This is the valve of a pool cleaner: a passage that the flow itself shuts and the water round it opens again, several times a second. At 1.2 l/s it must begin to close; the suction is 0.3 bar. Debris up to 5 mm thick passes through.

Datum is its inlet end, z = 0.

- The chamber's lower rim, 42 mm outside, bears at z = 3. Its bore is 37.2 to 37.5 mm up to z = 17, then widens to 45 mm or more from z = 49.
- The outlet pipe, 27.5 mm outside, starts at z = 100. A ring 5 mm wide with a 31.6 mm bore grips there from z = 105.
- Two hard struts, 5 x 2 x 76 mm, stand on opposite sides with their inner faces 15.2 mm from the axis, from z = 19 to 95, with a 2.2 mm hole near each end. They keep it straight and must be held at their ends.

Chlorinated water; 60,000 a year plus spares.

Closing needs a waist where the water speeds up. Mine is eye-shaped, 29 x 12 mm and 232 mm². At 1.2 l/s water runs at 5.2 m/s there, against 1.9 m/s in the 28 mm inlet, so the pressure drops by (5.2² - 1.9²)/2 = 12 kPa.

The lips must follow that small pressure, so they are 1.5 mm thick, in TPE of 50 Shore A, and run into folds at both corners. The round ends are thicker, 2.8 to 3 mm.

Only these ends hold the struts. Rubber beds close round the last 9 mm of each strut and through its hole, while the middle stays bare and leaves lips and folds free. For this the piece is injected over the struts, with two cores that meet at the waist.

A flange seats on the chamber's rim, and three ribs, 38.5 mm across, press into its bore to seal. The outlet sleeve has a 26.5 mm bore, stretched onto the pipe, and a groove for the ring.

CAD program (FreeCAD, mm):

```python
"""Diaphragm. Elastomer of 50 Shore A. The flow sucks its thin lips flat on each other (0.3 bar leaves 3% of the waist open),
and the suction round it draws them apart again"""

import math
import FreeCAD as App
import Part
from FreeCAD import Vector

DRAFT = 1
DIAPHRAGM_S = 54
CHAMBER_S = 57
INNER_PIPE_S = 154
RETAINER_S = 159
WAIST_Z = 60
WAIST = (29, 12)
LIP_T = 1.5
VALVE = [(16, 14, 14, 0, 2.8), (24, 13.9, 12.7, 0.05, 2.5), (34, 14, 9.6, 0.25, 1.9), (45, 14.4, 6.6, 0.5, LIP_T),
         *((WAIST_Z + z, WAIST[0] / 2, WAIST[1] / 2, 0.6, LIP_T) for z in (-6, 6)),
         (80, 13.6, 8.6, 0.35, 2), (88, 13.1, 11.2, 0.1, 2.6), (96, 12.8, 12.8, 0, 3)]
STIFFENER, STIFFENER_Y, STIFFENER_Z = (5, 2, 76), 15.2, 57  # a side piece: width, thickness, length; its inner face and middle
BED_W, BED_R, BED_DEPTH = 8, 18.5, 9  # the rubber round each of its ends
INNER_PIPE_D = 27.5


def eased(rows, count, over):
    """Rows at even steps on curves through the given ones that never overshoot; over: the columns that measure a step."""
    steps = [math.dist([a[i] for i in over], [b[i] for i in over]) for a, b in zip(rows, rows[1:])]
    rates = [[(v - u) / h for u, v in zip(a, b)] for a, b, h in zip(rows, rows[1:], steps)]
    slopes = [rates[0], *([2 * p * q / (p + q) if p * q > 0 else 0 for p, q in zip(a, b)] for a, b in zip(rates, rates[1:])), rates[-1]]
    out = []
    for i in range(count):
        s, k = i * sum(steps) / (count - 1), 0
        while k < len(steps) - 1 and s > steps[k]:
            s, k = s - steps[k], k + 1
        t, h = s / steps[k], steps[k]
        out.append([(1 + 2 * t) * (1 - t) ** 2 * a + t * (1 - t) ** 2 * h * p + t * t * (3 - 2 * t) * b + t * t * (t - 1) * h * q
                    for a, b, p, q in zip(rows[k], rows[k + 1], slopes[k], slopes[k + 1])])
    return out


def turned(*points):
    """A profile in (r, z), revolved about Z."""
    outline = Part.makePolygon([Vector(r, 0, z) for r, z in points + points[:1]])
    return Part.Face(outline).revolve(Vector(0, 0, 0), Vector(0, 0, 1), 360)


def peg(d, start, way, length, draft=DRAFT):
    """A round boss or core pin, d across at its start, that narrows along way."""
    return Part.makeCone(d / 2, d / 2 - length * math.tan(math.radians(draft)), length, Vector(*start), Vector(*way))


def diaphragm_loft(share=0.0):
    """The bore between the round inlet and the round outlet, or what lies within that share of the wall. The waist is eye-shaped."""
    def section(z, wide, high, fold, wall):
        points = []
        for t in (k * math.pi / 16 for k in range(32)):
            across_it, up = math.cos(t), math.sin(t)
            outward = Vector(high * (1 - fold + 3 * fold * up ** 2) * across_it, wide * up, 0).normalize()
            points.append(Vector(wide * across_it, high * up * (1 - fold + fold * up ** 2), z) + outward * (wall * share))
        curve = Part.BSplineCurve()
        curve.interpolate(Points=points, PeriodicFlag=True, Parameters=[float(k) for k in range(33)])
        return Part.Wire([curve.toShape()])
    return Part.makeLoft([section(*row) for row in eased(VALVE, 17, over=(0,))], True, False, False, 8)


def make_side_piece():
    """A hard strut from inlet to outlet that keeps the diaphragm straight and at its length. It stands clear of the lips and folds;
    the rubber closes round its ends and through their holes, and the mould holds it by its bare, notched middle"""
    wide, thick, length = STIFFENER
    x, z = wide / 2, (length - wide) / 2
    outline = Part.Wire([
        Part.LineSegment(Vector(x, 0, -z), Vector(x, 0, z)).toShape(),
        Part.Arc(Vector(x, 0, z), Vector(0, 0, length / 2), Vector(-x, 0, z)).toShape(),
        Part.LineSegment(Vector(-x, 0, z), Vector(-x, 0, -z)).toShape(),
        Part.Arc(Vector(-x, 0, -z), Vector(0, 0, -length / 2), Vector(x, 0, -z)).toShape(),
    ])
    piece = Part.Face(outline).extrude(Vector(0, thick, 0))
    hole_z, notch_x = (length - BED_DEPTH + 1) / 2, (wide + 2) / 2
    holes = [Part.makeCylinder(1.1, thick, Vector(0, 0, side * hole_z), Vector(0, 1, 0)) for side in (-1, 1)]
    notches = [Part.makeCylinder(1.8, thick, Vector(side * notch_x, 0, 0), Vector(0, 1, 0)) for side in (-1, 1)]
    return piece.cut(holes + notches)


def stiffener_places():
    return [App.Placement(Vector(0, 0, 0), App.Rotation(Vector(0, 0, 1), turn))
            * App.Placement(Vector(0, STIFFENER_Y, STIFFENER_Z), App.Rotation()) for turn in (0, 180)]


flange, socket, groove = CHAMBER_S - DIAPHRAGM_S, INNER_PIPE_S - DIAPHRAGM_S, RETAINER_S - DIAPHRAGM_S
bore, inlet, outlet, bare = INNER_PIPE_D / 2 - 0.5, VALVE[0][0], VALVE[-1][0], STIFFENER[2] / 2 - BED_DEPTH
inlet_ribs = (5.5, 9, 12.5)
ribs = [p for z in inlet_ribs for p in ((17.8, z - 1.2), (19.25, z - 0.3), (19.25, z + 0.3), (17.8, z + 1.2))]
bed_box = Part.makeBox(BED_W, 3 * BED_R, 3 * outlet, Vector(-BED_W / 2, -1.5 * BED_R, -1.5 * outlet))
beds = []
for low, high in ((inlet - 1, STIFFENER_Z - bare), (STIFFENER_Z + bare, outlet + 2)):
    bed = turned((0, low), (BED_R - 1, low), (BED_R, low + 2), (BED_R, high - 1), (BED_R - 0.4, high), (0, high))
    beds.append(bed.common(bed_box))

diaphragm = diaphragm_loft(1).fuse(beds)
diaphragm = diaphragm.cut([diaphragm_loft(), peg(30, (0, 0, inlet), (0, 0, -1), 2), peg(30, (0, 0, outlet), (0, 0, 1), 3)])
diaphragm = diaphragm.fuse(turned((17, 0), (20, 0), (20.5, 0.5), (20.5, flange), (17.8, flange), *ribs,
                                  (17.8, inlet), (14.2, inlet), (15.4, 3)))
diaphragm = diaphragm.fuse(turned((13, outlet), (16, outlet), (16.6, outlet + 3), (16.6, groove), (16, groove), (16, groove + 5),
                                  (16.8, groove + 5), (16.8, groove + 7), (15.8, groove + 9),
                                  (INNER_PIPE_D / 2 + 0.6, groove + 9), (bore, groove + 8), (bore, socket), (13, socket)))
diaphragm = diaphragm.cut([make_side_piece().transformed(place.toMatrix()) for place in stiffener_places()])

result = diaphragm.removeSplitter()
Part.show(result)
```
